Weld current of 600 A has to leave a slowly turning steel spindle without crossing its bearings. Two sprung copper-graphite brushes collect it from this piece.

- Spindle: a seat of 50 mm diameter, 42 mm long, behind a shoulder of 56 mm.
- Brushes: opposite each other, 40 mm round the circumference and 32 mm along the axis. Their faces are curved to a radius of 55 mm, and their middle lies 20 mm from the shoulder.
- The spindle turns at up to 12 rpm, both ways, and shifts up to 2 mm along its axis as the fixture heats up.

The piece sits inside a covered arm, where brush dust collects. It has to stay tight on the spindle and pass the current into it. Forty are needed a year.

Brass conducts well, wears slowly under copper graphite and turns easily, so I make a plain ring from C360 bar.

The brushes fix the outside at 110 mm. Each carries 300 A on 40 × 32 mm, about 23 A/cm². I make the ring 40 mm long. Its edges are chamfered 1 mm, which leaves a 38 mm track and 3 mm beyond the brush on either side, more than the 2 mm of shift.

The bore is 49.94 mm, so the ring is pressed on with 0.06 mm of grip. The same fit holds it and passes the current over the whole bore, with no screw or key to work loose. It goes up against the shoulder, which puts its middle under the brushes.

Bore and track are turned in one chucking, so the track runs true and the brushes don't hop.

The model, in CadQuery:

```python
"""Slip ring."""

import cadquery as cq

LEAD_IN = 1  # chamfer of bores and spigots
SPINDLE_SEAT_D = 50
SLIP_D = 110
SLIP_W = 40
SLIP_GRIP = 0.06

SLIP_BORE = SPINDLE_SEAT_D - SLIP_GRIP


def make_slip_ring():
    return (
        cq.Workplane("XY")
        .circle(SLIP_D / 2)
        .circle(SLIP_BORE / 2)
        .extrude(SLIP_W)
        .edges("%CIRCLE")
        .chamfer(LEAD_IN)
    )


result = make_slip_ring()
```
